This is the rear half of the cover round the foot of a robot's mast. The mast is already standing with its cables in when the cover goes on, so it has to come in from behind.

Datum: the mast's axis, at the top of the body panel that it rises from. The front half is a rounded square outside, 316 wide with 80 mm corners, and ends 41 behind the axis. A 5 mm plate has its underside 200 up; screws of 3.5 x 16 come down through it, 62 behind the axis and 143 to each side. Above the cover stands a camera band, 314 square outside, 3 thick, with 79 mm corners; it rests on your top edge.

The body panel flexes a little and mustn't carry the cover. Visible, wiped with disinfectant. 50 a year.

The half continues the front's outline, a rounded square of 316 with 80 mm corners, from 41.2 behind the axis to 158. The extra 0.2 mm is this half's share of the seam.

At 50 a year a mould isn't worth making, and lugs inside an upright wall would be awkward to form. So it is printed in resin, with a 3 mm wall, and painted.

It hangs from the plate above. Two lugs, 30 long and 16 high, grow out of the side walls just under the plate, with 2.9 mm pilot holes 13 deep. The screws reach 11 mm into them. They are tightened from above, before the band goes on.

The lower edge stops 0.5 mm above the panel, so the panel can move without pushing on the cover. At the top the band overlaps the wall by 2 mm, which is enough to stand on.

The model, in CadQuery:

```python
"""Foot rear, about the mast's axis: x forward, z up from the floor. The body panel's top is at z = 790."""

import cadquery as cq

SIDES = (-1, 1)  # right, left
WALL = 3  # formed panels and printed covers
PILOT = {2.9: 2.3, 3.5: 2.9}  # tapping screws in plastics
COWL_TOP = 790
MAST_X, MAST_HALF, MAST_R = -12, 158, 80
MAST_SEAM = -53
BAND_LOW = 990

FOOT_SCREWS = [(-124 / 2, side * 286 / 2) for side in SIDES]

way = -1
seam = MAST_SEAM - MAST_X + way * 0.2


def foot_body(inset):
    """The rear half of the cover, up to the seam."""
    low, high = COWL_TOP + 0.5 - inset, BAND_LOW + inset
    half = MAST_HALF - inset
    return (
        cq.Workplane("XY", origin=((seam - half) / 2, 0, low))
        .box(seam + half, 2 * half, high - low, centered=(True, True, False))
        .edges("|Z and <X")
        .fillet(MAST_R - inset)
    )


part = foot_body(0).cut(foot_body(WALL))

for x, y in FOOT_SCREWS:  # lugs under the ring plate
    inner, outer = abs(y) * 0.95, MAST_HALF - 1
    middle = (inner + outer) / 2 * (1 if y > 0 else -1)
    part = part.union(
        cq.Workplane("XY", origin=(x, middle, BAND_LOW - 16))
        .box(30, outer - inner, 16, centered=(True, True, False))
    )

part = part.cut(
    cq.Workplane("XY", origin=(0, 0, BAND_LOW))
    .pushPoints(FOOT_SCREWS)
    .circle(PILOT[3.5] / 2)
    .extrude(-13)
)

result = part
```
